Sixty polishing machines a year need this driven pulley, which runs at 543 rpm with 193 N m from four XPA belts at 15 spacing, on a pitch diameter of 250. It is bolted onto a sleeve's flange with a 79.93 register and four M8 x 25 screws on a 100 circle through the 10 thick flange. From that flange's face upward, the lowest belt runs at 10, and a fixed bearing carrier of 130 diameter hangs down from above to 19, widening to 170 at 67; the belts pull sideways with about 3 kN, which should act close to the bearings inside the carrier, centred at 34 and 54.

The carrier hangs where a normal hub would be, so the pulley is a cup that opens upward around it. The belts' middle is then at 32.5, only 1.5 below the lower bearing's centre, and the 3 kN hardly tips the sleeve.

I turn it from cast iron, which machines cleanly and wears well against belts. The outside is 255.5 across with four grooves of 38 degrees. The cup's bore is 200, which leaves 14 of rim under the 228 groove floors.

The floor is 15 thick. It gives the M8 screws 15 of thread and stays 4 below the carrier. A height of 65 leaves 2 under the carrier's wide flange. The 80 bore through the floor centres the pulley on the sleeve.

The part in OpenSCAD (millimetres):

```openscad
// Spindle pulley.

$fn = 360;

eps = 0.01;
edge = 0.6;

BIG_PITCH_D = 250;
BELT_ZS = [for (k = [0:3]) 32.5 + (k - 1.5) * 15];
BELT_FLANK = 19;

land = BIG_PITCH_D + 5.5;
floor_d = BIG_PITCH_D - 22;
floor_width = 11 - 22 * tan(BELT_FLANK);

length = 65;
bore_d = 80;
web = 15;
recess_d = 200;

PULLEY_PCD = 100;
hole_d = 8;

// ISO 4183 grooves for SPA belts.
module vee_grooves() {
    top = land / 2 + eps;
    mouth = floor_width / 2 + (top - floor_d / 2) * tan(BELT_FLANK);
    for (z = BELT_ZS)
        translate([0, z])
            polygon([
                [floor_d / 2, -floor_width / 2],
                [top, -mouth],
                [top, mouth],
                [floor_d / 2, floor_width / 2]
            ]);
}

// (r, z) along the outside and back down the bore, with each standing corner chamfered.
module contour() {
    polygon([
        [land / 2 - edge, 0],
        [land / 2, edge],
        [land / 2, length - edge],
        [land / 2 - edge, length],
        [recess_d / 2 + edge, length],
        [recess_d / 2, length - edge],
        [recess_d / 2, web],
        [bore_d / 2 + edge, web],
        [bore_d / 2, web - edge],
        [bore_d / 2, edge],
        [bore_d / 2 + edge, 0]
    ]);
}

module holes(d, pcd, count, depth) {
    for (k = [0:count - 1])
        rotate([0, 0, 360 * k / count])
            translate([pcd / 2, 0, -eps])
                cylinder(d = d, h = depth + 2 * eps);
}

difference() {
    rotate_extrude()
        difference() {
            contour();
            vee_grooves();
        }
    holes(hole_d, PULLEY_PCD, 4, web);
}
```
